Up to 137 L/min of air with some oil mist leaves a vacuum pump through an upright plastic pipe of glass-filled PA6, and something must keep dirt and dropped screws out of it. The pipe's rim is 34.4 mm outside and 25.4 mm inside; its outside widens downward by 1° a side, and its top 12 mm are free but for four half-round ridges, 1 mm high and 90° apart, that run up to the rim. The cover stays on the pipe for good, and the user turns both out by hand when a mist filter takes their place. The gas is warm and near atmospheric pressure. Plan for 3,000 a year.

The gas has to turn over the rim and leave downward, so the cap is a dome 53 mm wide that hangs 6 mm over the pipe. Six ribs inside stand on the rim and reach down round it with 0.1 mm of play, which centres the cap and keeps the way open. The cap must go on with the four hollows in its side in line with the pipe's ridges: the nearest ribs then lie 15° away from them, while a rib that met a ridge would foul it by 0.9 mm. The tightest passage, above the rim, is about 320 mm²; 2.28 L/s passes it at about 7 m/s.

It is injection moulded in PA6-GF30, the pipe's own material, so the ribs can be welded to the rim and no screw can fall out. The roof is 2.5 mm thick and the side about 3. Everything is drafted 1° along one pull, and the ribs are open from below, so the tool needs no slides.

Four shallow hollows in the side, 1 mm deep, give the fingers a hold.

The model, in build123d:

```python
"""Exhaust cap."""

from math import radians, tan
from build123d import *

PIPE_D = 35
PIPE_H = 18
CAP_D, CAP_H, CAP_DOME, CAP_WALL, CAP_LAP = 53, 10, 4, 2.5, 6
ABOVE = (Align.CENTER, Align.CENTER, Align.MIN)


def dome(r, h, rise, draft=1):
    """A drafted cylinder with a domed top and a rounded shoulder."""
    top = r - h * tan(radians(draft))
    with BuildPart() as body:
        with BuildSketch(Plane.XZ) as section:
            with BuildLine():
                Polyline((0, h + rise), (0, 0), (r, 0), (top, h))
                TangentArc((0, h + rise), (top, h), tangent=(1, 0))
            make_face()
            fillet(section.vertices().sort_by_distance((top, h, 0))[0], 1)
        revolve(axis=Axis.Z)
    return body.part


def cap_room():
    """Under the cap, six ribs stand on the pipe and centre it."""
    neck = PIPE_D / 2 - (PIPE_H - CAP_LAP) * tan(radians(1)) + 0.1
    with BuildPart() as ribs:
        with BuildSketch(Plane.XY.offset(CAP_H + CAP_DOME)), PolarLocations(CAP_D / 2 - 4, 6, start_angle=15):
            Rectangle(18, 2)
        extrude(amount=1 - CAP_H - CAP_DOME, taper=1)
        Cone(neck, neck - CAP_LAP * tan(radians(1)), CAP_LAP, align=ABOVE, mode=Mode.SUBTRACT)
    with BuildPart() as room:
        add(dome(CAP_D / 2 - CAP_WALL - 0.5, CAP_H - 2, CAP_DOME - 0.5))
        add(ribs.part, mode=Mode.SUBTRACT)
    return room.part


with BuildPart() as cap:
    add(dome(CAP_D / 2, CAP_H, CAP_DOME))
    with BuildSketch(), PolarLocations(CAP_D / 2 + 19, 4):
        Circle(20)
    extrude(amount=CAP_H + CAP_DOME, taper=-1, mode=Mode.SUBTRACT)
    add(cap_room(), mode=Mode.SUBTRACT)

result = cap.part
```
